A 10 mm thick upright carries a lift rail and is bent backwards by 77 N m when tips are loaded; one of these parts on each edge takes half of that down to a foot plate. From the upright's centre line and the foot plate's top, the edge has M5 threads at heights 30, 140, 250 and 360 mm, and M4 screws come up through the foot plate 33 mm in front and 65 mm behind. A sheet cover rests against the part's outer face, 8 mm out from the upright's edge, but only at two dimples; elsewhere it stands 4 mm clear, which leaves room for the heads of M5 button head screws. It is held by M4 screws in the dimples, 9 mm up, at 24 mm in front and 27 mm behind. Carriage arms sweep down to a height of 93 mm and back to 18 mm in front of the line. The cover's rear wall is 79 mm behind, and its sloping top starts at 418 mm. Make 600 a year.

The bending is greatest near the foot, so the plate is a tapered fin: 80 mm deep just above its foot, 18 mm deep at its top, 372 mm up. With 38.5 N m on each, even the 18 mm end would see only 38,500 / (8 x 18² / 6) = 89 MPa. Stiffness is what the depth buys.

The cover's seat fixes the thickness at 8 mm. Below 22 mm height a toe runs forward under the sweep of the arms, so the foot screws stand 98 mm apart and the front one pulls with about 390 N. A 6 mm radius eases the corner above the toe.

I mill it from 6061-T6 plate, because its inner face, which lies on the upright's edge, and its bottom edge must be square to hold the upright true. The bottom edge has M4 threads 10 mm deep in the middle of the thickness. The cover's screws thread into the plate itself, which saves nuts behind it.

CAD program (FreeCAD, mm):

```python
"""Gusset. x runs backwards, with the upright's centre line at x = 67; z runs up from the foot plate's top, and y through the thickness."""

import math

import FreeCAD as App
import Part
from FreeCAD import Vector

DIMPLES = [(43, 9), (94, 9)]
UPRIGHT_X = 62
UPRIGHT_T = 10
UPRIGHT_HALF = 56
GUSSET_T = 8
GUSSET_BOLTS = [(UPRIGHT_X + UPRIGHT_T / 2, z) for z in (30, 140, 250, 360)]
GUSSET_FEET = [(x, s * (UPRIGHT_HALF + GUSSET_T / 2)) for s in (1, -1) for x in (34, 132)]
DOWN = Vector(0, 0, -1)
RIGHT = Vector(0, -1, 0)
LEFT = Vector(0, 1, 0)
THREAD = {3: 0.5, 4: 0.7, 5: 0.8}
CLEAR = {3: 3.4, 4: 4.5, 5: 5.5}


def xz(points, y):
    return [Vector(x, y, z) for x, z in points]


def holes(points, way, d, depth):
    """Rounds that end at the points, where their faces look along way."""
    return [Part.makeCylinder(d / 2, depth, p, -way) for p in points]


def taps(points, way, m, depth):
    """Blind threads, with the tap drill three pitches deeper."""
    return holes(points, way, m, depth) + holes(points, way, m - THREAD[m], depth + 3 * THREAD[m])


def outline():
    """The profile in the XZ plane, with its inner corner rounded."""
    x, z, r = UPRIGHT_X - 2, 22, 6
    sides = Part.makePolygon(xz([(x - r, z), (28, z), (28, 0), (140, 0), (140, 22), (78, 372), (x, 372), (x, z + r)], 0))
    k = r * (1 - math.sqrt(0.5))
    corner = Part.Arc(*xz([(x, z + r), (x - k, z + k), (x - r, z)], 0))
    return Part.Face(Part.Wire(sides.Edges + [corner.toShape()]))


gusset = outline().extrude(LEFT * GUSSET_T)
cutters = holes(xz(GUSSET_BOLTS, 0), RIGHT, CLEAR[5], GUSSET_T)
cutters += holes(xz(DIMPLES, 0), RIGHT, 4, GUSSET_T)
cutters += taps([Vector(x, GUSSET_T / 2, 0) for x, _ in GUSSET_FEET[:2]], DOWN, 4, 10)
for cutter in cutters:
    gusset = gusset.cut(cutter)

result = gusset.removeSplitter()
Part.show(result)
```
